An action camera rides on a small plate above a drone's main plate. Four of these parts are the only link between the two, and must keep motor vibration out of the picture.

1. Main plate: 2.5 mm thick, with a 5 mm hole. Upper plate: 2 mm thick, with a 5 mm hole in line. Gap between them: 7 mm.
2. The camera weighs 35 g, and about 45 g with its mount. Along the drone, it sits 4.4 mm from the rear two parts and 16 mm from the front two. At five times that weight each rear part carries about 0.85 N and each front part about 0.25 N, in push or pull.
3. It goes in by hand, without loose fasteners, and must not pull out in flight.
4. Round each hole, a circle 9 mm across is free on both plates.
5. It stays soft from 0 to 40 °C.

Yearly need: 24,000.

The link must be soft, and hold by itself in two holes. I press it in silicone, which keeps its softness at 0 °C, as one round piece with a collar at each end.

Between the plates is a body 8.2 across and 7 high. It is hollow: the room inside is 4.4 across, so the wall is 1.9 and gives more easily than a solid plug. Necks of 5 fill the holes and are as long as each plate is thick, 2.5 and 2. Beyond them, collars 8 across and 1.2 thick overlap each hole by 1.5 all round and carry the pull.

A 3 mm bore runs through from end to end. It lets a collar fold in when it is pulled through the hole, and lets the core pin out of the mould. The mould splits through the axis, because the collars would lock it any other way.

The part in FreeCAD (millimetres):

```python
"""Large damper. z = 0 is the main plate's top."""

import math
import FreeCAD as App
import Part
from FreeCAD import Vector

PLATE_T = 2.5
BIG_D, BIG_H, BIG_NECK, BIG_BORE, BIG_ROOM, BIG_CAP_D, BIG_CAP = 8.2, 7, 5, 3, 4.4, 8, 1.2
FLOAT_T = 2


def outline(corners):
    """A face through corners (x, z) or (x, z, radius)."""
    points, arcs = [Vector(c[0], 0, c[1]) for c in corners], []
    for k, corner in enumerate(corners):
        here, radius = points[k], corner[2] if len(corner) > 2 else 0
        if not radius:
            arcs.append((here, None, here))
            continue
        back, on = (points[k - 1] - here).normalize(), (points[(k + 1) % len(points)] - here).normalize()
        half = back.getAngle(on) / 2
        reach = radius / math.tan(half)
        middle = here + (back + on).normalize() * (radius / math.sin(half) - radius)
        arcs.append((here + back * reach, middle, here + on * reach))
    edges = []
    for (start, middle, end), following in zip(arcs, arcs[1:] + arcs[:1]):
        if middle is not None:
            edges.append(Part.Arc(start, middle, end).toShape())
        if (following[0] - end).Length > 1e-6:
            edges.append(Part.LineSegment(end, following[0]).toShape())
    return Part.Face(Part.Wire(edges))


bore, neck, body, cap, top = BIG_BORE / 2, BIG_NECK / 2, BIG_D / 2, BIG_CAP_D / 2, BIG_H + FLOAT_T
room = [(bore, BIG_H - 0.6, 0), (BIG_ROOM / 2, BIG_H - 1.6, 0.8), (BIG_ROOM / 2, 1.6, 0.8), (bore, 0.6, 0)]  # the hollow that makes it soft
profile = outline([(bore, -PLATE_T - BIG_CAP), (cap, -PLATE_T - BIG_CAP, 0.5), (cap, -PLATE_T), (neck, -PLATE_T), (neck, 0), (body, 0, 0.5), (body, BIG_H, 0.5),
                   (neck, BIG_H), (neck, top), (cap, top), (cap, top + BIG_CAP, 0.5), (bore, top + BIG_CAP), *room])
damper = profile.revolve(Vector(0, 0, 0), Vector(0, 0, 1), 360)

result = damper
Part.show(result)
```
